Design the last shaft of a robot car's gearbox, which carries a wheel on its end. Measure z from the gearbox's joint toward the wheel.

- Drive: a 9-tooth pinion, module 0.5, shifted outward by half a module, 11.5 mm away, from z = 4.3 to 8.15. Ratio 4:1.
- Bearings: plain plastic bores, 5.7 mm from z = 8.3 to 10.8, and 5.6 narrowing to 5.4 from z = -0.9 to -9.5.
- A free-running gear with a 5.66 mm bore sits between z = -0.8 and 4.4.
- The housing face at z = 8.3 takes outward thrust.
- Wheel: the common 5.4 x 3.7 mm double-flat socket, from z = 12 to a stop at 18.2. It is pushed on by hand, while a thumb backs the inboard end beyond z = -9.5.
- Loads: 0.19 N m stalled; 7 N across the shaft at the wheel's middle, z = 27. Speed 200 rpm.
- 6,000 a year.

Torque and side load meet at the wheel's flats, so that section decides the material. The side load bends it by 7 × 15.8 = 111 N mm. Its modulus is about 10.4 mm³, which gives 11 MPa. The stall torque adds at most 190 / 9.7 = 20 MPa of shear, counting only the cored 3.76 mm round between the flats. Glass-filled nylon carries both with room for knocks, and lets me mould shaft and gear as one piece.

The 36-tooth gear is 3.5 mm wide, from z = 4.5 to 8. An 8 mm collar stands 0.2 mm proud of it, so the teeth don't rub on the housing.

The mould parts at the gear, and the shaft thins by 0.55 degrees both ways from there. It is 5.5 mm thick at the gear and passes through the nominal 5.4 x 3.7 mm within the wheel's socket. Both ends have flats 7 mm long and reach 18.2 mm from the joint; the inboard one gives the thumb its hold.

A solid shaft would form voids as it cools. Cores of 2.1 mm enter from each end and leave a 2 mm web.

The model, in CadQuery:

```python
"""Output shaft."""

import math
import cadquery as cq

FINE_DRAFT = 0.55  # on shafts, bores and ribs
SHAFT_D, SHAFT_FLATS, SHAFT_HALF, SHAFT_FLAT_L, SHAFT_CORE = 5.5, 3.76, 18.2, 7, 2.1  # drafted to the TT shaft's 5.4 x 3.7 in the hub
SHAFT_CORE_L = 17.2
MODULE, PRESSURE_ANGLE, THINNING, ROOT_ROUND = 0.5, 20, 0.03, 0.23
LARGE_WHEEL = (36, 0, 9.68, 8.44)
OUTPUT_Z = (4.5, 8, 8.2)  # the gear's faces, its thrust collar


def polar(radius, degrees):
    return radius * math.cos(math.radians(degrees)), radius * math.sin(math.radians(degrees))


def lean(height):
    """How far a drafted wall of that height leans."""
    return height * math.tan(math.radians(FINE_DRAFT))


def gear_outline(teeth, shift, tip, root):
    """Involute teeth with fully rounded roots, the first on +x."""
    pressure = math.radians(PRESSURE_ANGLE)
    pitch = MODULE * teeth / 2
    base = pitch * math.cos(pressure)
    thickness = MODULE * (math.pi / 2 + 2 * shift * math.tan(pressure)) - THINNING

    def half_angle(radius):
        angle = math.acos(base / radius)
        return math.degrees(thickness / 2 / pitch + math.tan(pressure) - pressure - math.tan(angle) + angle)

    form = root + ROOT_ROUND
    flank = [form + (tip - form) * (k / 4) ** 1.5 for k in range(5)]
    outline = cq.Workplane("XY").moveTo(*polar(form, -half_angle(form)))
    for k in range(teeth):
        middle = 360 * k / teeth
        outline = (
            outline
            .spline([polar(r, middle - half_angle(r)) for r in flank[1:]], includeCurrent=True)
            .lineTo(*polar(tip, middle + half_angle(tip)))
            .spline([polar(r, middle + half_angle(r)) for r in flank[-2::-1]], includeCurrent=True)
            .threePointArc(polar(root, middle + 180 / teeth), polar(form, middle + 360 / teeth - half_angle(form)))
        )
    return outline.close()


def shaft_d(z):
    """The output shaft thins by its draft both ways from its gear."""
    return SHAFT_D - 2 * lean(max(z - OUTPUT_Z[2], OUTPUT_Z[0] - z, 0))


back, front, collar = OUTPUT_Z
floor = SHAFT_HALF - SHAFT_CORE_L
ends = [[(0, way * floor), (SHAFT_CORE / 2 - lean(SHAFT_CORE_L), way * floor), (SHAFT_CORE / 2, way * SHAFT_HALF),
         (shaft_d(way * SHAFT_HALF) / 2 - 0.3, way * SHAFT_HALF), (shaft_d(way * (SHAFT_HALF - 0.3)) / 2, way * (SHAFT_HALF - 0.3))] for way in (-1, 1)]
middle = [(SHAFT_D / 2, back), (4, back), (4, collar), (SHAFT_D / 2, collar)]
root, tip = SHAFT_FLATS / 2, SHAFT_FLATS / 2 - lean(SHAFT_FLAT_L)

gear = (
    gear_outline(*LARGE_WHEEL)
    .moveTo(0, 0).circle(SHAFT_D / 2 + 0.5)
    .extrude(front - back)
    .translate((0, 0, back))
)
shaft = (
    cq.Workplane("XZ")
    .polyline(ends[0] + middle + ends[1][::-1]).close()
    .revolve(360, (0, 0), (0, 1))
)
flats = (  # two flats on each end
    cq.Workplane("YZ")
    .polyline([(root, SHAFT_HALF - SHAFT_FLAT_L), (SHAFT_D, SHAFT_HALF - SHAFT_FLAT_L), (SHAFT_D, SHAFT_HALF), (tip, SHAFT_HALF)]).close()
    .extrude(SHAFT_D, both=True)
    .mirror("XZ", union=True)
    .mirror("XY", union=True)
)

result = gear.union(shaft).cut(flats)
```
